Hirers set the length of a clamping rail by sliding an extension in its tube, then lock it by hand. This part is the lock. Datum: the tube's back face, depths measured inward.

- Outside is a threaded boss, M16 x 2 and 20 mm high. The part must draw tight on it.
- Inside, the tube's wall is 4 mm and the extension's wall, 2.5 mm, lies right behind. Both have 13 mm holes.
- Nothing may stand more than 47 mm off the datum.
- It is turned with a gloved hand and no tool. A stock grooved pin, 8 x 50 mm, may serve as the grip.
- It comes right out but stays on a chain, whose split ring is 19 mm inside, of 1.6 mm wire, and must not wind up.
- Load: 2 kN along the rail.
- Rain and grit; 400 a year.

C45 bar, turned and zinc-plated, stands up to knocks and rain. One turned piece does the whole job.

The point is 12 mm across and reaches 12 mm in. It passes both walls with 5.5 mm to spare, has 1 mm of play in the holes, and slips through the boss's thread when the pin comes out. The 2 kN acts about 6 mm from the thread and bends it at 2,000 x 6.25 / 170 = 74 MPa, low for C45. Four and a half turns draw it clear of the extension.

The M16 thread is 15 mm long and starts 1 mm off the tube. A 4 mm neck of 13 mm follows, so the head seats on the boss before the thread runs out. The 1 mm is there because the thread's front face is 14 mm across inside its chamfer: without the gap it would meet the tube round the 13 mm hole just as the head seats, and a boss slightly short would hold the head off.

The head is 22 mm across and 22 mm high, and ends 42 mm off the tube. A groove 4 mm wide lets the chain's ring turn freely: the split ring's two turns of 1.6 mm wire are 3.2 mm thick, 0.2 mm too much for a 3 mm groove. It is cut down to 12 mm across to make room for the chain. In a groove of 17 mm, the ring's inside, pulled to one side, would stand 19 - 8.5 = 10.5 mm from the axis, within the head's 11 mm, and a link would have only 0.4 mm on each side of the ring. With 12 mm it reaches 19 - 6 = 13 mm, which leaves 2 mm beside the head for the link's wire, and the 22 mm head still can't slip through the 19 mm ring. Above the groove, with 3.5 mm of metal between them, an 8 mm cross hole takes the grooved pin as a handle. The leading edges are chamfered by 1 mm to find the holes.

CAD program (CadQuery, mm):

```python
"""Lock pin. Its point enters a hole of the extension, and its head is drawn tight on the boss.

z = 0 is the tube's back face, and z points outward: the brief's depths are negative here.
"""

import cadquery as cq

LOCK_THREAD = 16
LOCK_GAP = 1  # keeps the thread's front off the tube, so that the head seats
LOCK_THREAD_L = 15
DOG_D = 12
DOG_L = 12
LOCK_HEAD_D = 22
LOCK_HEAD_H = 22
TOMMY_D = 8
CHAIN_GROOVE = (12, 3, 7)  # diameter, from, to: the split ring is 3.2 thick, and a link needs room beside the head


def disc(d, z0, z1):
    """A round on the piece's axis."""
    return cq.Workplane("XY", origin=(0, 0, z0)).circle(d / 2).extrude(z1 - z0)


def groove(d, z0, z1, outside):
    """An outside groove down to d."""
    return cq.Workplane("XY", origin=(0, 0, z0)).circle(outside).circle(d / 2).extrude(z1 - z0)


LOCK_NECK_D, LOCK_NECK_L = 13, 4
LOCK_HEAD_Z = LOCK_GAP + LOCK_THREAD_L + LOCK_NECK_L
TOMMY_Z = LOCK_HEAD_Z + (CHAIN_GROOVE[2] + LOCK_HEAD_H) / 2
CHAIN_Z = [LOCK_HEAD_Z + z for z in CHAIN_GROOVE[1:]]

dog = disc(DOG_D, -DOG_L, LOCK_GAP).faces("<Z").edges().chamfer(1)
thread = disc(LOCK_THREAD, LOCK_GAP, LOCK_HEAD_Z - LOCK_NECK_L).faces("<Z").edges().chamfer(1)
neck = disc(LOCK_NECK_D, LOCK_HEAD_Z - LOCK_NECK_L, LOCK_HEAD_Z)
head = disc(LOCK_HEAD_D, LOCK_HEAD_Z, LOCK_HEAD_Z + LOCK_HEAD_H).faces(">Z").edges().chamfer(1)
tommy = cq.Workplane("YZ", origin=(0, 0, TOMMY_Z)).circle(TOMMY_D / 2).extrude(LOCK_HEAD_D, both=True)

result = (
    dog.union(thread)
    .union(neck)
    .union(head)
    .cut(groove(CHAIN_GROOVE[0], *CHAIN_Z, LOCK_HEAD_D))
    .cut(tommy)
)
```
